The cast base of a robot arm is open underneath, and needs a removable closure that keeps flour dust and splashes (IP54) off the drive and wiring inside; we build 400 a year. It lies in a recess 7.5 mm deep in the foot's underside, whose rounded corners are at (98, ±52), (52, ±98), (−52, ±98), (−80, ±80), (−116, ±71) and (−150, ±42) mm from the arm's upright axis, on a seal 0.8 mm thick when squeezed, with M4 threads in the recess floor at (86, ±45), (45, ±86), (−30, ±92) and (−128, ±51.5). The recess is milled, and is open at the rear: its side between (−150, 42) and (−150, −42) lies in the base's rear face. The foot stands on a flat pedestal, so nothing may reach below it, and the seal's pressure is the only load.

The closure is a flat sheet with holes, so I cut it by laser from S235 and zinc-plate it. It needs no bend and no tool of its own.

The depth of the recess sets the thickness. With 0.8 mm of seal and a 4 mm plate, 2.7 mm remain below it. M4 button heads are 2.2 mm high, so they stay 0.5 mm clear of the pedestal. A 5 mm plate would leave 1.7 mm, and the heads would carry the arm.

The outline follows the recess 1 to 1.4 mm inside its walls, so that the plate drops in past paint and the scatter of milling and laser. At the open rear it ends 1 mm short of the base's rear face, so that it doesn't stick out. Eight 4.5 mm holes match the threads. The tightest, at (−30, ±92), keep 2.7 mm of steel to the edge, enough for a screw that only squeezes a seal.

The part in CadQuery (millimetres):

```python
"""Bottom plate."""

import math
import cadquery as cq


def both_sides(points):
    """Points, followed by their mirror images across the first coordinate's axis in reverse order."""
    return [*points, *[(u, -v) for u, v in points[::-1] if v]]


CLEAR = {4: 4.5}
PLAN = [(98, 52, 8), (52, 98, 8), (-52, 98, 8), (-80, 80, 8), (-116, 71, 14), (-150, 42, 5)]
THICK = 4
SCREWS = both_sides([(86, 45), (45, 86), (-30, 92), (-128, 51.5)])

corners = [(x - math.copysign(1, x), y - 1, r) for x, y, r in PLAN]

piece = (
    cq.Workplane("XY")
    .polyline(both_sides([(x, y) for x, y, r in corners]))
    .close()
    .extrude(THICK)
)
for x, y, r in corners:
    piece = piece.edges("|Z").filter(lambda e: abs(e.Center().x - x) < 0.01).fillet(r)

result = (
    piece.faces(">Z")
    .workplane(origin=(0, 0, THICK))
    .pushPoints(SCREWS)
    .hole(CLEAR[4])
)
```
